- One layer of a stepper motor's stator stack, 23 mm long. A motor takes 45 of these and a closing sheet: 900,000 a year.
- Datum: the motor's axis.
- Rotor inside: 25.88 mm in diameter, 50 teeth. Centring errors reach 0.058 mm at the largest bore.
- Two phases, four coils each. A coil has 36 turns of 0.38 mm wire over 0.85 mm of insulation, wound in place by a needle.
- End caps enter the bore with registers of 25.99 mm.
- Four M3 tie screws pass on a 31 mm square.
- Outside: a 42 mm square.
- The stack must hold together for honing and winding, and come out of even length although strip varies in thickness across its width.
- Torque: 0.40 N m over the whole stack.

At 900,000 a year a progressive die is the only sensible source. The sheet is M400-50A, 0.5 mm thick.

Eight poles stand 45° apart. Against 50 rotor teeth that is 6.25 pitches, so neighbouring poles are a quarter pitch out and belong to alternate phases. Each pole has six teeth, 7.1° apart against the rotor's 7.2°, so they do not all line up at once.

The bore is 26 mm after honing, which leaves 0.06 mm to the rotor. The sheet is punched at 25.95 mm; honing the stack then takes 0.025 mm off each side and ends between 26.000 and 26.013 mm. Punched at 26 mm, the same cut would open the bore to 26.05 mm: the gap would grow to 0.085 mm, and the end caps' registers would have 0.06 mm of play instead of 0.01 mm. The closing sheet is honed with the rest, so its designer is asked for the same punched bore of 25.95 mm. A pole is 3.5 mm wide. Its shoe is thickest beside the pole, where the flux of the outer teeth gathers, and slopes away by 20° to give the wire room. A 1.63 mm opening admits the needle.

Eight half-sheared pegs, 1.2 mm wide and 0.25 high, lock each sheet into the next. Their pattern repeats every 90°, so each sheet can be laid a quarter turn on to even out the strip. A small nick in the edge shows that turn.

The model, in CadQuery:

```python
"""Stator sheet."""

import math
import cadquery as cq

FRAME = 42.0
STACK_CORNER_D, STACK_BLEND = 50.0, 2.0
BOLT_SQUARE = 31.0  # NEMA 17 face: four M3 on a 31 square, pilot 22 x 2
TIE_HOLE_D = 3.2
SHEET = 0.5
POLES, POLE_TEETH, POLE_TOOTH_ANGLE = 8, 6, 7.1
STATOR_BORE = 26.0  # after the stack is honed; the tooth gaps are set out from it
PUNCHED_BORE = 25.95  # leaves the hone 0.025 a side
TOOTH_GAP_W, TOOTH_GAP_DEPTH = 1.0, 0.6  # round at the bottom, so that the teeth widen toward their roots
SLOT_BACK_AF = 37.0
SLOT_OPENING = 1.63  # for the winding needle
POLE_W = 3.5
SHOE_R, SHOE_ANGLE = 14.8, 20.0  # the back of a pole shoe, thickest at the pole, where it carries the flux of two teeth
NICK_AT, NICK_R, NICK_DEPTH = 2.8, 0.5, 0.25  # marks the sheet's turn in the stack
LOCK_D, LOCK_H = 1.2, 0.25  # half-sheared interlocks
STATOR_LOCK_AT = (11.5, 18.6)
TIE_AT = [(sx * BOLT_SQUARE / 2, sy * BOLT_SQUARE / 2) for sx, sy in ((1, 1), (-1, 1), (-1, -1), (1, -1))]


def tan(degrees):
    return math.tan(math.radians(degrees))


def polar(r, degrees):
    return r * math.cos(math.radians(degrees)), r * math.sin(math.radians(degrees))


def frame_outline(corner_d, blend):
    disc = cq.Workplane("XY").circle(corner_d / 2).extrude(SHEET)
    return cq.Workplane("XY").rect(FRAME, FRAME).extrude(SHEET).intersect(disc).edges("|Z").fillet(blend)


def pole_corners():
    """Half of a pole along +x, from the back of the shoe to the corner of the slot."""
    side, back = POLE_W / 2, SLOT_BACK_AF / 2
    return [(SHOE_R, side), (back, side), (back, back * tan(180 / POLES))]


def across_slot(corners):
    """The same corners on the next pole's side of the slot."""
    return [polar(math.hypot(x, y), 360 / POLES - math.degrees(math.atan2(y, x))) for x, y in reversed(corners)]


def slot_corners():
    """One winding slot with its opening, which reaches into the bore."""
    half = 180 / POLES
    edge = lambda x: x * tan(half) - SLOT_OPENING / 2 / math.cos(math.radians(half))
    tip = (SHOE_R + (POLE_W / 2 - edge(0)) * tan(SHOE_ANGLE)) / (1 + tan(half) * tan(SHOE_ANGLE))
    inside = STATOR_BORE / 2 - 2
    side = [(inside, edge(inside)), (tip, edge(tip)), *pole_corners()]
    return side + across_slot(side)[1:]


STATOR_GAP_ANGLES = [360 / POLES * pole + POLE_TOOTH_ANGLE * (k - (POLE_TEETH - 2) / 2) for pole in range(POLES) for k in range(POLE_TEETH - 1)]
STATOR_LOCKS = [(sx * a, sy * b) for a, b in (STATOR_LOCK_AT, STATOR_LOCK_AT[::-1]) for sx in (1, -1) for sy in (1, -1)]
NICK_CENTRE = (-NICK_AT, FRAME / 2 + NICK_R - NICK_DEPTH)

sheet = frame_outline(STACK_CORNER_D, STACK_BLEND)
sheet = sheet.cut(cq.Workplane("XY").circle(PUNCHED_BORE / 2).extrude(SHEET))

slot = cq.Workplane("XY").polyline(slot_corners()).close().extrude(SHEET)
for pole in range(POLES):
    sheet = sheet.cut(slot.rotate((0, 0, 0), (0, 0, 1), 360 / POLES * pole))

gaps = (
    cq.Workplane("XY")
    .pushPoints([cq.Location(cq.Vector(*polar(STATOR_BORE / 2, a), 0), cq.Vector(0, 0, 1), a) for a in STATOR_GAP_ANGLES])
    .slot2D(2 * TOOTH_GAP_DEPTH, TOOTH_GAP_W)
    .extrude(SHEET)
)
ties = cq.Workplane("XY").pushPoints(TIE_AT).circle(TIE_HOLE_D / 2).extrude(SHEET)
nick = cq.Workplane("XY").center(*NICK_CENTRE).circle(NICK_R).extrude(SHEET)
sheet = sheet.cut(gaps).cut(ties).cut(nick)

locks = cq.Workplane("XY").pushPoints(STATOR_LOCKS).circle(LOCK_D / 2).extrude(LOCK_H)
result = sheet.cut(locks).union(locks.translate((0, 0, SHEET)))
```
